- Closes the open corner of a robotic thumb's housing, over a servo crank and its moving rod. Fingers must stay out, and a technician must get in.
- Datum: the thumb's hinge, x along it, z up the thumb.
- One side rests on a boss face at x 15.8, with an M3 thread at y 0.5, z −18.6.
- The other rests on the housing's outer face at y −21.8, with M2 threads behind it at x −14.5, z −16.5 and z −54.
- The screw head on the moving rod reaches x 13.85.
- The housing's floor lies at z −57.5. It ends at a slanting edge, from x −12.5, y −21.8 to x 10.3, y 6.4, and leaves the corner open below. The cover must stay below the hinge, at z 0.
- Touched by pupils: no sharp corners. 200 a year, to match black parts around it.

Two flat seats at right angles call for one sheet with one fold. A second fold gives it a bottom, which comes off with it. Aluminium 5052 takes the bend, and 1.2 mm is stiff enough over this 58.5 mm height. It is laser-cut, folded, tumbled to dull the edges and powder-coated black, with no tool of its own.

The inner faces lie directly on the seats, at x 15.8 and y −21.8. That leaves 1.95 mm between the sheet and the rod's screw head. Both bends have a 1.5 mm inside radius.

The cover runs from z −60, just past the floor, to z −1.5, just below the hinge. Both flanges have sloping outlines, with their free corners rounded to 4 mm.

Without a bottom, a finger 18 mm thick could enter from below, between the upright fold and the floor's slanting edge, and reach the crank. So the wide flange's lower edge is folded inward by 108°, into a bottom 25 mm long that runs 1.2 mm beside the floor's edge. It rises by 18° toward its free end, because a level one would strike the palm when the thumb swings back. It clears the crank and rod by 7 mm, and the gaps beside it, to the floor and to the narrow flange, are under 5 mm. It is folded last, and its free corners are rounded to 2 mm.

As drawn, the cover does not keep fingers out from above. It has no lid, and when the thumb is bent a finger 10 mm thick can enter there, beside the rod. Before it is made, it needs a lid at z −13, under the thumb's lever, that is fixed to it and comes off with it, with a slot 5 mm wide for the 3.2 mm thick rod; the slot is open at the lid's inner edge, so that the cover still comes off.

One M3 and two M2 screws hold it. The M2 holes are 2.6 mm, wider than a normal clearance hole, to absorb the tolerance of the bend and the thickness of the coat.

CAD program (build123d, mm):

```python
"""Thumb cover."""

import math
from build123d import *

CLEAR = {2: 2.3, 3: 3.4}  # clearance holes by thread
COVER, COVER_BEND = 1.2, 1.5  # sheet, inside radius
FLANGE_HOLE = 2.6  # for M2, with room for the bend's tolerance and the coat
THUMB_COVER_X, THUMB_COVER_Y, THUMB_COVER_Z = 17, -23, (-57.3, -1.5)  # the bottom's bend reaches 2.7 lower
NARROW_FLANGE = [(-15.5, -2), (-5, -8), (5.5, -15), (5, -48)]  # y, z
WIDE_FLANGE = [(0, -1.5), (-21, -13), (-20.5, -57.3)]  # x, z
NARROW_SCREW, WIDE_SCREWS = (0.5, -18.6), [(-14.5, -16.5), (-14.5, -54)]
FLANGE_CORNER = 4
BOTTOM = [(-9, 0), (13, 0), (14.3, 25), (10.2, 25)]  # x, and distance from its bend; it runs 1.2 beside the floor's slanting edge
BOTTOM_RISE, BOTTOM_CORNER = 18, 2  # degrees, which keep it off the palm when the thumb swings back; radius


def turned(point, flexion):
    """A point turned clockwise about the origin, by an angle in degrees."""
    c, s = math.cos(math.radians(flexion)), math.sin(math.radians(flexion))
    return (point[0] * c + point[1] * s, point[1] * c - point[0] * s)


def outline(*corners):
    """A polygon through these corners, whichever way round they run."""
    area = sum(a[0] * b[1] - b[0] * a[1] for a, b in zip(corners, corners[1:] + corners[:1]))
    with BuildSketch() as sketch:
        Polygon(*(corners if area > 0 else corners[::-1]), align=None)
    return sketch.sketch


def slab(sketch, plane, span, mode=Mode.ADD):
    """A sketch on a plane, extruded between two heights above that plane."""
    extrude(plane.offset(min(span)) * sketch, abs(span[1] - span[0]), dir=plane.z_dir, mode=mode)


def front_slab(sketch, y, mode=Mode.ADD):
    """An (x, z) sketch, extruded between two values of y."""
    slab(sketch, Plane.XZ, (-y[0], -y[1]), mode)


def bend(radius, thickness, angle=90):
    """Section of a bend about the origin, from +x round toward +y."""
    with BuildSketch() as section:
        Circle(radius + thickness)
        Circle(radius, mode=Mode.SUBTRACT)
        reach = 3 * (radius + thickness)
        add(outline((0, 0), (reach, 0), turned((reach, 0), -angle)), mode=Mode.INTERSECT)
    return section.sketch


THUMB_BEND = (THUMB_COVER_X - COVER - COVER_BEND, THUMB_COVER_Y + COVER + COVER_BEND)


def thumb_cover_flange(root, corners, screws, hole):
    with BuildSketch() as sketch:
        add(outline((root, THUMB_COVER_Z[1]), *corners, (root, THUMB_COVER_Z[0])))
        fillet([v for v in sketch.vertices() if abs(v.X - root) > 1], FLANGE_CORNER)
        with Locations(*screws):
            Circle(hole / 2, mode=Mode.SUBTRACT)
    return sketch.sketch


def narrow_flange():
    return thumb_cover_flange(THUMB_BEND[1], NARROW_FLANGE, [NARROW_SCREW], CLEAR[3])


def wide_flange():
    return thumb_cover_flange(THUMB_BEND[0], WIDE_FLANGE, WIDE_SCREWS, FLANGE_HOLE)


def cover_bottom():
    """The bottom that keeps fingers from the crank, flat, from its bend to its free end."""
    with BuildSketch() as sketch:
        add(outline(*BOTTOM))
        fillet(sketch.vertices().group_by(Axis.Y)[-1], BOTTOM_CORNER)
    return sketch.sketch


with BuildPart() as cover:
    front_slab(wide_flange(), (THUMB_COVER_Y, THUMB_COVER_Y + COVER))
    slab(Pos(THUMB_BEND) * Rot(0, 0, -90) * bend(COVER_BEND, COVER), Plane.XY, THUMB_COVER_Z)
    slab(narrow_flange(), Plane.YZ, (THUMB_COVER_X - COVER, THUMB_COVER_X))
    # The bottom is folded inward from the wide flange's lower edge
    root_y, root_z = THUMB_BEND[1], THUMB_COVER_Z[0]
    slab(Pos(root_y, root_z) * Rot(0, 0, 180) * bend(COVER_BEND, COVER, 90 + BOTTOM_RISE), Plane.YZ, (BOTTOM[0][0], BOTTOM[1][0]))
    slab(cover_bottom(), Plane(Pos(0, root_y, root_z) * Rot(BOTTOM_RISE, 0, 0)), (-COVER_BEND - COVER, -COVER_BEND))

result = cover.part
```
